The head of a tilting rotary table swings through 90° on two trunnions. The right one also carries the worm wheel that tilts the head. Please design it, for 300 tables a year.

Measure along the tilt axis from the head's end face. The head has a 64 mm recess, 8 mm deep. In its floor are four M8 threads at 22 mm radius, at 60, 120, 240 and 300°, and a 10.03 mm hole at 0° on the same radius. A cast-iron housing supports the trunnion in a 64 mm bore from 14 to 52 mm, with an oil hole at 33 mm. The wheel has a 64 mm recess whose floor lies at 59 mm, and the same hole pattern, with 9 mm clearance holes for the screws.

Allow 3 kN sideways, from the cut and 100 kg of work. The wheel passes on 80 N m from overhanging work, in either direction. The bearing is oiled daily.

One diameter, 63.96 mm, serves as bearing and as the spigot at both ends. Turned in one piece, the three are in line, so the wheel runs true to the head. The length is 67 mm, from the floor of one recess to the floor of the other.

C45 is ample. The bearing pressure is 3,000 / (64 × 38) = 1.2 MPa. A groove 3 mm wide and 1 mm deep, at 33 mm, spreads the oil round the journal.

Four 9 mm holes run right through, so long M8 screws clamp wheel, trunnion and head together. The torque has a path of its own: a 10 mm pin at each end, pressed into this part. Taken alone, a pin sees 80 / 0.022 = 3.6 kN, or 46 MPa in shear. Both pins sit in one reamed 9.98 mm through hole, which keeps them in line.

The ends are chamfered to enter the recesses.

The model, in OpenSCAD:

```openscad
// Right trunnion. Spigots centre it in the body and the wheel on it; one short pin at each end drives.

$fn = 96;
eps = 1;

PLAY = 0.04;
TIGHT = 0.02;
PIN_D = 10;
BARREL_END = 152;
TRUNNION_D = 64;
SPIGOT_L = 8;
RIGHT_OIL_X = 185;

TILT_FACE = 20;  // face width of the tilt wheel
TILT_X = 216;
GEAR_RECESS = 5;

function polar(r, angle) = [r * cos(angle), r * sin(angle)];

TRUNNION_L = TILT_X - TILT_FACE / 2 + GEAR_RECESS - BARREL_END;
TRUNNION_SCREWS = [for (a = [60, 120, 240, 300]) polar(22, a)];
TRUNNION_PIN = [22, 0];
SCREW_HOLE_D = 9;

// A turned piece, from a half section through (diameter, z).
module turn(points) {
    rotate_extrude()
        polygon([for (p = points) [p[0] / 2, p[1]]]);
}

// Four points of a half section, in a journal of diameter d.
function groove(d, z, width = 3, depth = 1) = [
    [d, z - width / 2],
    [d - 2 * depth, z - width / 2],
    [d - 2 * depth, z + width / 2],
    [d, z + width / 2]
];

// Holes of diameter d, right through the trunnion.
module drill(places, d) {
    for (place = places)
        translate([place[0], place[1], -SPIGOT_L - eps])
            cylinder(d = d, h = TRUNNION_L + SPIGOT_L + 2 * eps);
}

module trunnion() {
    d = TRUNNION_D - PLAY;
    end_chamfer = 1;
    wheel_chamfer = 1.5;

    difference() {
        turn(concat(
            [[0, -SPIGOT_L],
             [d - 2 * end_chamfer, -SPIGOT_L],
             [d, -SPIGOT_L + end_chamfer]],
            groove(d, RIGHT_OIL_X - BARREL_END),
            [[d, TRUNNION_L - wheel_chamfer],
             [d - 2 * wheel_chamfer, TRUNNION_L],
             [0, TRUNNION_L]]
        ));
        drill(TRUNNION_SCREWS, SCREW_HOLE_D);
        drill([TRUNNION_PIN], PIN_D - TIGHT);
    }
}

trunnion();
```
